Driven by a motor shaft that enters its front end, this shaft turns a bronze wheel. Datum: the point over the wheel's centre, towards the motor positive; mm.
- Wheel: 30 teeth, pitch circle 171.45, centres 107.95, ratio 30:1, right-hand, 20° flanks.
- Motor: shaft 28.575 with 6.35 key, 66.5 long from a face at +169. It carries the front end.
- Seal: 41.275 track, +146 to +154.
- Two taper bearings, bore 40, cones together from −90.75 to −126.75; abutment 48. Then a 6 washer and an M35 x 1.5 nut, 12 long.
- Fitted from the rear through a 62 bore; a cap's floor lies at −151.5.
- 11 N m at 1,750 rpm, thrust 3.0 kN either way, bending 106 N m at the middle. Sliding 4.1 m/s in oil.
- No thread grinder is available.
- 1,500 a year.

Sliding at 4.1 m/s on bronze wants a hard, smooth thread, yet nothing here can grind one after a quench. So I turn the shaft from tempered 31CrMoV9, finish the flanks and then nitride, which needs no quench. Seats and seal track are ground afterwards and the flanks polished.

One thread with a lead of π × 171.45 / 30 = 17.95 mm gives the ratio. It is 57.5 mm across, which passes the 62 mm bore, and 34.5 mm at the root. There the bending gives 106,000 / 4,030 = 26 MPa. Necks of 34 mm on both sides let the thread tool run out.

The front is bored 28.6 mm to a floor at 95 mm, 7.5 mm beyond the motor shaft's end. A 35 mm relief at the floor gives the keyway's slotting tool somewhere to stop. The wall is at least 3.1 mm, ample for 11 N m, except at the mouth's lead-in, where the keyway leaves 1.3 mm. One groove relieves the bearing seat at its shoulder, and another ends the nut's thread.

CAD program (CadQuery, mm):

```python
"""Worm shaft. The quill takes the motor's 1 1/8 in shaft and its 1/4 in key."""

import math
import cadquery as cq

INCH = 25.4
CENTRES = 4.25 * INCH
TEETH = 30
FLANK = 20
WHEEL_PITCH_R = 6.75 * INCH / 2
WORM_PITCH_R = CENTRES - WHEEL_PITCH_R
LEAD = 2 * math.pi * WHEEL_PITCH_R / TEETH
WORM_D, WORM_ROOT_D, WORM_L, WORM_TURNS = 57.5, 34.5, 76, 7
NUT_THREAD = (35, 1.5)
CUP_SEAT_Y = 84
IN_BEARING = dict(bore=40, od=80, width=19.75, cone=18, cup=16, roller=9.4, rollers=17, angle=13.856, lean=11.992, apex=-131.026, reach=144.387)
BEARING_GRIP = 0.025
COLLAR_D = 48
IN_SPACER_L = 5
IN_CUP_Y = CUP_SEAT_Y + IN_SPACER_L
IN_PAIR_L = 2 * IN_BEARING["width"]
IN_CONE_SET = IN_BEARING["width"] - IN_BEARING["cone"]  # from the cup's back to the cone's small end
WASHER_L = 6
IN_SEAL = (1.625 * INCH, 2.5 * INCH, 8)
SHAFT_LEAD = (1.75, 4.5)
QUILL_END, QUILL_D = 159, IN_SEAL[0]
QUILL_BORE, QUILL_KEY, QUILL_LEAD_IN = 28.6, INCH / 4, 1.5  # for the 1 1/8 in keyed shaft of the motor
QUILL_DEPTH, QUILL_RELIEF = 64, (35, 6)
QUILL_START, NECK_D, NECK_END, WORM_RAMP = 86, 34, 74, 12
COLLAR_Z = -84
SHOULDER_Z = -IN_CUP_Y - IN_CONE_SET
WASHER_Z = -IN_CUP_Y - IN_PAIR_L + IN_CONE_SET
NUT_Z, SEAT_Z = WASHER_Z - WASHER_L, WASHER_Z + 1
NUT_RELIEF, SEAT_RELIEF = (32.5, 3), (39.4, 3)  # diameter and width
RELIEFS = [(NUT_RELIEF, NUT_Z + 2), (SEAT_RELIEF, SHOULDER_Z)]
TAIL_Z = -147
KEY_PLAY = 0.03
KEY_ROOM = 0.13


def tan(degrees):
    return math.tan(math.radians(degrees))


def key_seat(d, key):
    """From the axis to the middle of a square inch key, which lies half in the shaft at its sides."""
    return math.sqrt(d * d - key * key) / 2


def keyway_top(bore, key):
    """From the axis to the top of a hub's keyway (ANSI B17.1)."""
    return key_seat(bore, key) + key / 2 + KEY_ROOM


def turned(points):
    """The solid that a (radius, z) outline sweeps about Z."""
    return cq.Workplane("XZ").polyline(points).close().revolve(360, (0, 0, 0), (0, 1, 0))


def worm_outline():
    """The shaft's (radius, z) from the nut's end to the quill's mouth."""
    nut, seat, neck, quill = NUT_THREAD[0] / 2, (IN_BEARING["bore"] + BEARING_GRIP) / 2, NECK_D / 2, QUILL_D / 2
    return [(nut - 1.5, TAIL_Z), (nut, TAIL_Z + 1.5), (nut, SEAT_Z), (seat - 1, SEAT_Z), (seat, SEAT_Z + 2), (seat, SHOULDER_Z),
            (COLLAR_D / 2, SHOULDER_Z), (COLLAR_D / 2, COLLAR_Z), (neck, -NECK_END), (neck, -WORM_L / 2 - WORM_RAMP), (WORM_D / 2, -WORM_L / 2),
            (WORM_D / 2, WORM_L / 2), (neck, WORM_L / 2 + WORM_RAMP), (neck, NECK_END),
            (quill, QUILL_START), (quill, QUILL_END - SHAFT_LEAD[1]), (quill - SHAFT_LEAD[0], QUILL_END)]


def groove_width(r):
    return LEAD / 2 + 2 * (r - WORM_PITCH_R) * tan(FLANK)


root, over, bore, floor = WORM_ROOT_D / 2, WORM_D / 2 + 1, QUILL_BORE / 2, QUILL_END - QUILL_DEPTH
run_out = floor + QUILL_RELIEF[1]
socket = [(bore + QUILL_LEAD_IN, QUILL_END), (bore, QUILL_END - QUILL_LEAD_IN), (bore, run_out),
          (QUILL_RELIEF[0] / 2, run_out), (QUILL_RELIEF[0] / 2, floor), (0, floor)]

# one turn; with no thread grinder the flanks are finished first and nitrided, which needs no quench
groove = (
    cq.Workplane("XZ")
    .polyline([(r, side * groove_width(r) / 2) for r, side in ((root, -1), (over, -1), (over, 1), (root, 1))])
    .close()
    .sweep(cq.Wire.makeHelix(LEAD, LEAD, WORM_PITCH_R), isFrenet=True)
)

worm = turned([(0, TAIL_Z), *worm_outline(), *socket])
for (d, width), z in RELIEFS:
    worm = worm.cut(turned([(d / 2, z - width), (WORM_D, z - width), (WORM_D, z), (d / 2, z)]))
for turn in range(-WORM_TURNS // 2, WORM_TURNS // 2):
    worm = worm.cut(groove.val().moved(cq.Location((0, 0, (turn + 0.5) * LEAD))), clean=False)
keyway = cq.Workplane("XY", origin=(0, 0, run_out)).box(
    keyway_top(QUILL_BORE, QUILL_KEY), QUILL_KEY + KEY_PLAY, QUILL_DEPTH, centered=(False, True, False)
)
worm = worm.cut(keyway, clean=False)

result = worm
```
